A strap 30 mm wide runs from the back of the hand through the web of the thumb and onto the palm. It needs padding on its outer face where it turns. The turn is 128° with an outside radius of 9 mm; counted from its start on the back of the hand, the stretch from 50 to 110° must be covered. The pad is worn next to a moving thumb, gets damp with sweat, and must not overhang the strap's edges. Production is 40,000 a year.

A soft sheet that follows the strap is enough here, so the pad is a plain rectangle of 2 mm fabric, die-cut flat and rolled to the turn as it is sewn on.

Its inner radius is the strap's 9 mm. It bends through 60° and runs on straight for 2 mm at each end. Along the middle of its thickness that is 10 × 1.05 + 4 = 14.5 mm of material. The straight ends stay within the 128° turn.

At 28 mm wide it stops 1 mm short of the strap at each side, so a small sewing error does not leave an edge hanging over. With no left or right, one cut serves both hands.

The part in FreeCAD (millimetres):

```python
"""Strap pad. Pads the strap where it turns through the thumb web.

The axis of the turn is y. The pad's arc starts on +x, which is 50 degrees into the strap's turn.
"""

import FreeCAD as App
import Part
from FreeCAD import Vector

CLOTH = 2
STRAP_R = 7
PAD_W = 28
PAD_TURN = 60
PAD_LEG = 2
PAD_R = STRAP_R + CLOTH

section = Part.makePlane(CLOTH, PAD_W, Vector(PAD_R, -PAD_W / 2, 0))
turn = section.revolve(Vector(0, 0, 0), Vector(0, 1, 0), PAD_TURN)
start_leg = section.extrude(Vector(0, 0, PAD_LEG))
end_leg = section.extrude(Vector(0, 0, -PAD_LEG)).rotated(Vector(0, 0, 0), Vector(0, 1, 0), PAD_TURN)
pad = turn.fuse([start_leg, end_leg]).removeSplitter()

result = pad
Part.show(result)
```
